- A small arm over the belt case of a milling spindle unit. A jack screw in it lifts the motor and so tensions the toothed belt.
- Datum: the front face of the motor plate, a 15.88 mm steel plate whose top edge is 300 mm above the spindle axis. The arm stays on that plate for good.
- Belt case: lies ahead of the datum, 84 mm deep, its top at 285. Only its rear wall, the first 15 mm, is solid enough to press on.
- Jack screw: M8 x 16, pointing down, 12 mm ahead of the datum.
- The plate moves 3 mm up and down from its middle setting, and the arm must never touch the case.
- Load: motor 314 N, plate about 40 N, and some 630 N of belt tension, so about 1 kN upward at the screw.
- 300 a year, in a shop with oil mist.

All this part needs is a thread held firmly over the case's rear wall. A piece of flat bar, 25.4 x 9.525 mm, gives that with one saw cut, two weld bevels and one tapped hole. It is mild steel because it is welded to the motor plate, and both are powder coated together.

The M8 thread runs through the full 9.5 mm, more than the screw's own diameter. It sits 12 mm from the plate, so the screw presses on solid wall and the lever stays short. At the weld, 1,000 N x 12 mm on a section of 384 mm³ gives 31 MPa.

With its top level with the plate's edge, the underside is at 290.5 mm. That leaves 5.5 mm over the case in the middle setting and 2.5 mm at the lowest.

The weld has to keep out of that gap: a 5 mm fillet under the bar would strike the case at the lowest setting. A square end could not be welded through, which the 31 MPa counts on. So the end has a 4 mm x 45° bevel on its upper and lower edges at the plate, with a 1.5 mm root left between them to melt through; the weld fills both and is ground flush.

The bar is 78 mm long and runs forward over the case.

The model, in CadQuery:

```python
"""Tension tab. Z = 0 is the motor plate's front face, and -Z runs forward over the case.
Y is up, from the middle of the bar's thickness, 295.24 mm above the spindle axis."""

import cadquery as cq

TAB_L, TAB_W, TAB_T = 78, 25.4, 9.525
JACK_OUT = 12  # the jack screw stands over the case's rear wall
JACK_TAP = 8
WELD_BEVEL = 4  # above and below at the plate; the weld fills both and is ground flush

tab = (
    cq.Workplane("XY")
    .box(TAB_W, TAB_T, TAB_L)
    .translate((0, 0, -TAB_L / 2))
    .faces(">Z")
    .edges("|X")
    .chamfer(WELD_BEVEL)
    .faces(">Y")
    .workplane(origin=(0, 0, -JACK_OUT))
    .hole(JACK_TAP)
)

result = tab
```
